This is the rear wall of a small blower housing, the side where the air goes in. 50 a year.

Everything is measured from the wheel's axis. The housing's aluminium wrap is already set: inside it is a half circle of 115 radius on top, with straight sides down to 158 below the axis, where it is open. The wall closes the wrap's rear.

The wheel is 150 across, with an eye of 128 in its rear ring. That ring ends 3 ahead of the wall's front face. Behind the wall a mounting plate meets it, its top 57 below the axis; no air can enter lower than that.

The blower draws 0.15 m³/s of filtered air at about 2.4 kPa. Outdoor temperatures, some damp.

The outline is the wrap's inside, so the only real question is the inlet.

I make it 132 across, 2 more in radius than the wheel's eye. Air then enters the eye freely, while the wall still covers most of the wheel's 11 wide ring and holds back air that would leak round it.

A full circle would reach 66 below the axis, lower than the mounting plate's top. That slit would open underneath the plate. The inlet therefore ends in a straight edge 55 below the axis, 2 above the plate. The cut costs little: about 13,100 mm² remain, and the air passes at 0.15 / 0.0131 = 11 m/s.

The wall is flat 5052 aluminium, 3 mm, laser-cut. It slips inside the wrap and is welded along its edge, and no bend or screw is needed.

The part in CadQuery (millimetres):

```python
"""Volute back. The origin is on the wheel's axis, and +Y is up. The inlet ends above the mounting plate."""

import cadquery as cq

HOPPER_T = 3
SEAL_T = 5
BLOWER = (288, 1588)
BLOWER_R = 118
NECK_R = 80
BLOWER_WALL = 3
FAN_D = 150
DUCT_Z = (1352, 1422)

SNOUT_Z = DUCT_Z[1] + HOPPER_T + SEAL_T
VOLUTE_LOW = SNOUT_Z - BLOWER[1]

r = BLOWER_R - BLOWER_WALL

wall = (
    cq.Workplane("XY")
    .moveTo(r, 0)
    .threePointArc((0, r), (-r, 0))
    .lineTo(-r, VOLUTE_LOW)
    .lineTo(r, VOLUTE_LOW)
    .close()
    .moveTo(0, 0)
    .circle((FAN_D - 18) / 2)
    .extrude(BLOWER_WALL)
)

window = (
    cq.Workplane("XY")
    .moveTo(0, (-70 - 55) / 2)
    .rect(2 * NECK_R, 70 - 55)
    .extrude(BLOWER_WALL)
)

result = wall.union(window)
```
